At each end of a servo rotor a plate closes the magnet rows and offers metal that can be drilled away for balance, 4 g mm at each end. It sits on a 19.93 mm shaft seat against a steel core 36 mm across, whose end has five pegs 2.02 mm across and 0.25 high at radius 14.5, 72° apart. The magnets lie on the core out to radius 21 and end level with it; their field must not be short-circuited. The rotor turns at up to 5000 rpm and passes a 43 mm opening at assembly. Yearly need: 40,000.

The plate has to be heavy, easy to drill and non-magnetic. Steel would bridge the magnets' ends, and aluminium gives a third of the weight per hole. Brass C260 does all three and stamps cleanly.

I make it a flat washer, 2 mm thick. The 20 mm bore leaves 0.07 mm on the seat for adhesive. At 38 mm outside it overlaps the magnets' inner edges by 1 mm, which stops them sliding out, and stays well inside the 43 mm opening. Five 2.5 mm holes clear the core's pegs, so the plate lies flat.

Balance takes up to six drillings of 2.5 mm, side by side at radius 17.25, 10° apart and 1.5 deep to the drill's point. The 118° point is 0.75 long, so each removes 4.91 mm² x (0.75 + 0.75 / 3) = 4.9 mm³, or 0.0418 g. Spread over 50°, the six pull like 5.74 in one place: 5.74 x 0.0418 g x 17.25 = 4.1 g mm. That covers the correction without piercing the plate. A compound die cuts bore, holes and rim in one stroke, which keeps them concentric.

The model, in FreeCAD:

```python
"""Balancing plate."""

from math import cos, radians, sin

import FreeCAD as App
import Part
from FreeCAD import Vector

ROTOR_LOCK_R = 14.5
POLES = 10
CORE_BORE_D = 20
PLATE_D, PLATE_T, PLATE_HOLE_D = 38, 2, 2.5


def polar(radius, angle):
    return radius * cos(radians(angle)), radius * sin(radians(angle))


def circle_of(radius, count, start=0):
    return [polar(radius, start + 360 * k / count) for k in range(count)]


ROTOR_LOCKS = circle_of(ROTOR_LOCK_R, POLES // 2)


def plain_ring(outside, bore, length):
    ring = Part.makeCylinder(outside / 2, length)
    return ring.cut(Part.makeCylinder(bore / 2, length))


plate = plain_ring(PLATE_D, CORE_BORE_D, PLATE_T)
for x, y in ROTOR_LOCKS:  # clear the pegs on the core's end
    plate = plate.cut(Part.makeCylinder(PLATE_HOLE_D / 2, PLATE_T + 2, Vector(x, y, -1)))

result = plate
Part.show(result)
```
